A junction board has to stand beside a narrow frame plate, and this part carries it from the plate's back face. Coordinates are in mm from the board's middle, seen from the board's side.
- Board: 46 x 56, on four M3 standoffs at x ±19, y -24 and 12. Its underside must lie 3.5 in front of this part.
- Cover over the board: 49 x 59 outside. This part closes its back.
- Frame plate: its edge is at x 27, with M3 threads at (32, -52) and (32, -15).
- Behind the frame plate's back face only 5 is free, screw heads included.
- Load: board, cover and plugs, under 100 g, and the hand force of a connector pushed in along y.
- Yearly need: 200.

Everything to be joined lies in one plane, so a flat sheet does the job without a bend. I laser-cut it from 1.5 mm 6061-T6 and anodise it. With a button head of 1.65 mm it stands 3.2 mm behind the frame plate, inside the 5 mm allowed.

The main area has the cover's own outline, 49 x 59 mm, so it shuts the box from behind. From there the sheet runs down and across to an arm that laps 10 mm over the frame plate and takes both M3 screws. They are 37 mm apart along y, which is also the direction in which the connector is pushed, so most of that force stays in the sheet's plane.

Four 4.2 mm holes take self-clinching standoffs. Pressed in, they need no screws from behind.

The part in build123d (millimetres):

```python
"""Board carrier."""

from build123d import *

CLEAR = {2: 2.4, 3: 3.4, 4: 4.5, 5: 5.5}
PLATE_Y = 58
LIFT_X = 27
BOARD_X = LIFT_X
BOARD_Y = 186
BOARD_W = 46
BOARD_L = 56
BOARD_HOLES = [(x, y) for x in (-19, 19) for y in (-24, 12)]
CARRIER_T = 1.5
STANDOFF_D = 4.2
COVER_WALL = 1.2
COVER_GAP = 0.3
COVER_W, COVER_L = (size + 2 * (COVER_WALL + COVER_GAP) for size in (BOARD_W, BOARD_L))
CARRIER_HOLES = [(-5, 76), (-5, 113)]  # on the rear plate


def rounded(corners):
    """A polygon of (x, y, radius) corners."""
    with BuildSketch() as shape:
        Polygon(*[(x, y) for x, y, _ in corners], align=None)
        for x, y, radius in corners:
            if radius:
                fillet(shape.vertices().sort_by_distance((x, y, 0))[0], radius)
    return shape.sketch


def board_carrier_plan():
    """Seen from the board's side, so that x is turned round."""
    ears = [(BOARD_X - x, PLATE_Y + y - BOARD_Y) for x, y in CARRIER_HOLES]
    half, top, bottom, edge = COVER_W / 2, COVER_L / 2, -COVER_L / 2, ears[0][0] + 5
    with BuildSketch() as plan:
        add(rounded([(-half, bottom, 2), (half - 10, bottom, 3), (half + 2, ears[0][1] - 5, 2), (edge, ears[0][1] - 5, 2),
                     (edge, ears[1][1] + 5, 2), (half, ears[1][1] + 17, 3), (half, top, 2), (-half, top, 2)]))
        with Locations(*ears):
            Circle(CLEAR[3] / 2, mode=Mode.SUBTRACT)
        with Locations(*BOARD_HOLES):
            Circle(STANDOFF_D / 2, mode=Mode.SUBTRACT)
    return plan.sketch


with BuildPart() as carrier:
    extrude(board_carrier_plan(), CARRIER_T)

result = carrier.part
```
